The lower half of a lifting tool tilts on a level pin, held between two side members under the tool's stem. Design the one on the side away from the drive.

All sizes are from the pin's axis. The stem is an upright steel tube, 60 × 40 mm with 4 mm corners, centred over the axis; its lower end is 68 mm above. Your part lies against one of its 40 mm wide faces. It holds a bronze bush of 32.04 mm outside diameter over a length of 10 mm. The bush's 40 mm flange bears on the inner face, and a 44 mm cap turns just outside.

A pane held off centre and a hard push on the handle together put 2 kN on this bush, up or down. The bush must line up with its partner across the stem. 60 machines a year, used indoors.

A flat hanger does the job: a 50 mm round eye on the pin's axis and a strip that rises 120 mm along the stem. The strip overlaps the tube by 52 mm for welding. It is 32 mm wide, which is exactly the flat between the tube's rounded corners, so the seams run in the hollows beside it.

The eye covers the bush's flange all round and leaves 9 mm of metal beside the 32 mm seat. At 10 mm thick, those two sections share 2 kN over 180 mm², or 11 MPa, so mild steel S235 is ample. The thickness comes from the bush's seat length.

The outline is laser-cut and the seat bored in the loose plate. For alignment, the plate is welded on while a mandrel runs through both seats. The bush, pressed in at 0.04 mm over size, is reamed in place.

CAD program (CadQuery, mm):

```python
"""Outer cheek."""

import cadquery as cq

STEM_D = 40
STEM_R = 4
TILT_CHEEK_T = 10
TILT_CHEEK_H = 120
TILT_SEAT_D = 32
LEVER_EYE = 50

arm = (
    cq.Workplane("XY")
    .box(STEM_D - 2 * STEM_R, TILT_CHEEK_H, TILT_CHEEK_T, centered=(True, False, False))
    .edges("|Z and >Y")
    .fillet(4)
)

cheek = (
    cq.Workplane("XY")
    .circle(LEVER_EYE / 2)
    .extrude(TILT_CHEEK_T)
    .union(arm)
    .cut(cq.Workplane("XY").circle(TILT_SEAT_D / 2).extrude(TILT_CHEEK_T))
)

result = cheek
```
